- Bearing for the free end of a vacuum cleaner's rotating brush. It comes out with the brush when the owner cuts hair off.
- Datum: the brush's axis at its end face; z points away from the brush.
- A steel pin, 3 mm across, turns with the brush and stands out to z 7.
- The block drops into a straight-sided way, 10.5 mm wide and open below, whose roof is 5.1 mm above the axis. A cover then supports it 5 mm below the axis and stops it at z 13.2.
- It must not turn in the way.
- Speed 1,200 rpm; radial load 3 N running, 8 N at a jam.
- Dust and hair, no grease. 60,000 a year.

A dry bearing at this load needs no bush of its own. Over 6.5 mm of pin, 3 N is 0.15 MPa at 0.19 m/s, which acetal bears without grease. Even 8 N gives only 0.4 MPa. So block and bearing are one moulding.

A 10 mm square cannot turn in the way and goes in by hand with 0.25 mm to each side. Corner radii of 1.5 mm ease it in. It is 12.5 mm long, which leaves 0.7 mm in all between brush face and end stop.

The bore is 3.2 mm across and 7 mm deep. Behind it the block is hollowed by a 6 mm square pocket, which leaves walls of about 2 mm, so thick plastic does not sink and pull the outside out of true. Bore and pocket meet, so the pin cannot bottom.

The part in CadQuery (millimetres):

```python
"""End block. Here z = 0 is its face toward the brush, nominally 0.5 mm beyond the brush's end face; z points away from the brush."""

import cadquery as cq

FINE = 0.6
END_BLOCK, END_BLOCK_Y = 10, (-84.5, -97)


def rect(size, r):
    return cq.Sketch().rect(size, size).vertices().fillet(r)


length = END_BLOCK_Y[0] - END_BLOCK_Y[1]

block = cq.Workplane("XY").placeSketch(rect(END_BLOCK, 1.5)).extrude(length, taper=FINE)
hole = cq.Workplane("XY").circle(3.2 / 2).extrude(7)
pocket = (
    cq.Workplane("YX", origin=(0, 0, length))
    .placeSketch(rect(END_BLOCK - 4, 1))
    .extrude(length - 7, taper=FINE)
)

result = block.cut(hole).cut(pocket)
```
